Please design the lid for the rear top of a robot's shoulder. It is opened to change a battery. We need 1,500 a year.

The casting's top is level, then cut by a flat seat that slopes down to the rear at 39°. The datum is the middle of the seat's front edge; u runs down the slope, v across. The seat is 122 mm wide as far as u = 68, then narrows to 44 mm at its rear end, u = 95, with rounded corners. The casting's walls below it are vertical. M4 threads, square to the seat, are at u = 13, v = ±52 and at u = 85, v = 0. Wires rise up to 13 mm above the seat near u = 52.

The lid should carry on the casting's level top and upright walls, and keep fingers and dust out. V-0 flame rating, please. It bears no load.

The lid has to complete the shoulder's shape over a sloping cut, and that calls for a moulded shell. I choose ABS V0 with a 2.5 mm wall.

Its roof runs on level from the front, then falls in two slopes to an upright rear wall. It is highest, 21 mm above the seat, near u = 51. That leaves 18 mm inside, where the wires need 13.

It draws square to the seat. The rear wall then leans 39° and releases by itself, but the two side walls would have no draft. I start them 0.3 mm inside the casting and give them 2°.

The front edge begins at u = 3 as a wedge only 2.4 mm high. There is no useful room under it, so it stays solid for 4 mm.

Each M4 screw sits in a pocket with a 3 mm floor. The pockets open through the nearest wall, which keeps them free of side cores. Inside corners are rounded by 1.25 mm. The two upright corners near u = 68 are the exception: they have a radius of 4 mm inside and 8 mm outside, which keeps the wall there between 2.4 and 2.8 mm. With 17.5 mm inside it would be 4.5 mm thick and might show sink marks.

The part in build123d (millimetres):

```python
"""Shoulder top cover."""

from collections import defaultdict
from math import acos, degrees, radians, tan
from build123d import *

COVER_WALL = 2.5
WELL_DRAFT = 2
EDGE_GATE = (7, 1.2)  # width and height of a land for an edge gate; this lid has none
CLEARANCE = {3: 3.4, 4: 4.5, 5: 5.5, 6: 6.6, 8: 9, 10: 11}
HEAD = {3: 5.5, 4: 7, 5: 8.5, 6: 10, 8: 13, 10: 16}  # ISO 4762
SHOULDER_FLOOR = 204
SHOULDER_TOP = 302
SHOULDER_FRONT, SHOULDER_REAR, SHOULDER_HALF = -68, 79, 61
SHOULDER_PLAN = [(SHOULDER_REAR, 22, 40), (58, SHOULDER_HALF, 8), (SHOULDER_FRONT, SHOULDER_HALF, 0)]
LEAN = 39
SEAM = 85
LID_START, LID_SCREWS = 5, [(13, 52, 90), (13, -52, -90), (85, 0, 0)]
LID_FRONT, LID_LIP = 3, 4  # the top cover's front edge, and the land behind it
LID_ROOM_PLAN = [SHOULDER_PLAN[0], *((x, y, 0) for x, y, _ in SHOULDER_PLAN[1:])]  # its side corners are rounded once the walls have their draft
LID_ROOM_CORNER = 4  # their inside radius, for an even wall
LID_RIDGE = [(SHOULDER_REAR + 2, 265, 0), (58, 286, 8), (27, SHOULDER_TOP, 8)]
X = Vector(1, 0, 0)
Z = Vector(0, 0, 1)
CUT, KEEP = Mode.SUBTRACT, Mode.INTERSECT


def wrap(circles, inset=0):
    """Tangent lines and arcs, anticlockwise round circles (x, y, r); a negative radius is a hollow."""
    rounds = [(Vector(x, y), r - inset) for x, y, r in circles]
    spans = []
    for (a, ra), (b, rb) in zip(rounds, rounds[1:] + rounds[:1]):
        out = (b - a).normalized().rotate(Axis.Z, -degrees(acos((ra - rb) / (b - a).length)))
        spans.append((a + out * ra, b + out * rb))
    with BuildSketch() as sketch:
        with BuildLine():
            for (start, end), (following, _) in zip(spans, spans[1:] + spans[:1]):
                Line(start, end)
                if (following - end).length > 1e-6:
                    TangentArc(end, following, tangent=end - start)
        make_face()
    return sketch.sketch


def outline(corners, inset=0):
    """A polygon with rounded corners (x, y, r), anticlockwise."""
    points, circles = [Vector(x, y) for x, y, _ in corners], []
    for k, (_, _, r) in enumerate(corners):
        before = Z.cross((points[k] - points[k - 1]).normalized())
        after = Z.cross((points[(k + 1) % len(points)] - points[k]).normalized())
        hand = 1 if before.cross(after).Z > 0 else -1
        radius = hand * max(r - hand * inset, 1) if r else 0
        centre = points[k] + (before + after) * ((inset + radius) / (1 + before.dot(after)))
        circles.append((centre.X, centre.Y, radius))
    return wrap(circles)


def discs(d, points=((0, 0),)):
    with BuildSketch() as sketch:
        with Locations(*[p[:2] for p in points]):
            Circle(d / 2)
    return sketch.sketch


def oblong(x, y, wide, high, r=0):
    return outline([(x + i * wide / 2, y + j * high / 2, r) for i, j in ((-1, -1), (1, -1), (1, 1), (-1, 1))])


def between(x0, x1, y0, y1, r=0):
    return oblong((x0 + x1) / 2, (y0 + y1) / 2, abs(x1 - x0), abs(y1 - y0), r)


def tongues(screws, r, reach=14):
    """A round-ended tongue from each screw (x, y, heading) out through the nearest wall."""
    with BuildSketch() as sketch:
        for x, y, heading in screws:
            with Locations(Pos(x, y) * Rot(Z=heading) * Pos(reach / 2, 0)):
                SlotCenterToCenter(reach, 2 * r)
    return sketch.sketch


def prism(sketch, plane, start, end, draft=0, mode=Mode.ADD):
    """Extrudes a sketch along a plane's normal; with draft it narrows toward the end."""
    solid = extrude(sketch, abs(end - start), dir=Z, taper=draft, mode=Mode.PRIVATE)
    add(plane.offset(start) * (solid if end > start else solid.mirror(Plane.XY)), mode=mode)


def across(sketch, y0, y1, draft=0, mode=Mode.ADD):
    """Extrudes a side view from y0 to y1."""
    prism(sketch, Plane.XZ, -y0, -y1, draft, mode)


LID_SEAT = Plane((LID_START, 0, SHOULDER_TOP), x_dir=X.rotate(Axis.Y, LEAN), z_dir=Z.rotate(Axis.Y, LEAN))


def shoulder_plan(inset=0, corners=SHOULDER_PLAN):
    return outline([(x, -y, r) for x, y, r in reversed(corners)] + corners, inset)


def creases(body):
    """The edges above the rim at which two faces meet at an angle."""
    normals = defaultdict(list)
    for face in body.faces():
        for edge in face.edges():
            normals[edge].append(face.normal_at(edge @ 0.5))
    return [edge for edge, ways in normals.items() if (edge @ 0.5).Z > 0.01 and ways[0].get_angle(ways[-1]) > 20]


def moulded_cover(skin, screws, m, wall, height, blend_bosses=True, gate_land=False):
    """A shell with a pocket for each screw, whose wall is 0.5 thinner than the shell's; inside corners are rounded by half the wall. skin(inset) is the outer or inner body."""
    pocket_r = HEAD[m] / 2 + 0.7 + height * tan(radians(WELL_DRAFT))
    with BuildPart() as room:
        add(skin(wall))
        if not blend_bosses:
            fillet(creases(room), wall / 2)
        prism(tongues(screws, pocket_r + wall - 0.5, 30), Plane.XY, height, 0, WELL_DRAFT, CUT)
        add(room.solids().sort_by(SortBy.VOLUME)[-1], mode=Mode.REPLACE)
        if blend_bosses:
            fillet(creases(room), wall / 2)
    with BuildPart() as cover:
        add(skin(0))
        add(room.part, mode=CUT)
        prism(tongues(screws, pocket_r, 30), Plane.XY, height, m - 1, WELL_DRAFT, CUT)
        prism(discs(CLEARANCE[m], screws), Plane.XY, 0, m, mode=CUT)
        if gate_land:
            edge, (wide, high) = cover.part.bounding_box().min.Y, EDGE_GATE
            prism(between(-wide / 2, wide / 2, round(edge - 0.05, 2), round(edge + wall / 2, 1)), Plane.XY, 0, high)
    return cover.part


def skin(inset):
    front, corners = (LID_FRONT + LID_LIP, LID_ROOM_PLAN) if inset else (LID_FRONT, SHOULDER_PLAN)
    with BuildPart() as upright:
        prism(shoulder_plan(inset, corners), Plane.XY, SHOULDER_FLOOR, SHOULDER_TOP + 1)
    with BuildPart() as roof:
        across(outline([(-20, SHOULDER_FLOOR, 0), (LID_RIDGE[0][0], SHOULDER_FLOOR, 0), *LID_RIDGE, (-20, SHOULDER_TOP, 0)], inset), -SEAM, SEAM)
    with BuildPart() as body:
        prism(between(front, 130, inset - SHOULDER_HALF + 0.3, SHOULDER_HALF - inset - 0.3), Plane.XY, 0, 40, WELL_DRAFT)
        add(LID_SEAT.to_local_coords(upright.part), mode=KEEP)
        if inset:  # the two upright side corners, while they still run clear through the roof
            fillet([e for e in body.edges() if (e @ 0.5).X > 45 and abs((e @ 0.5).Y) > 55], LID_ROOM_CORNER)
        add(LID_SEAT.to_local_coords(roof.part), mode=KEEP)
    return body.part

result = moulded_cover(skin, LID_SCREWS, 4, COVER_WALL, 25)
```
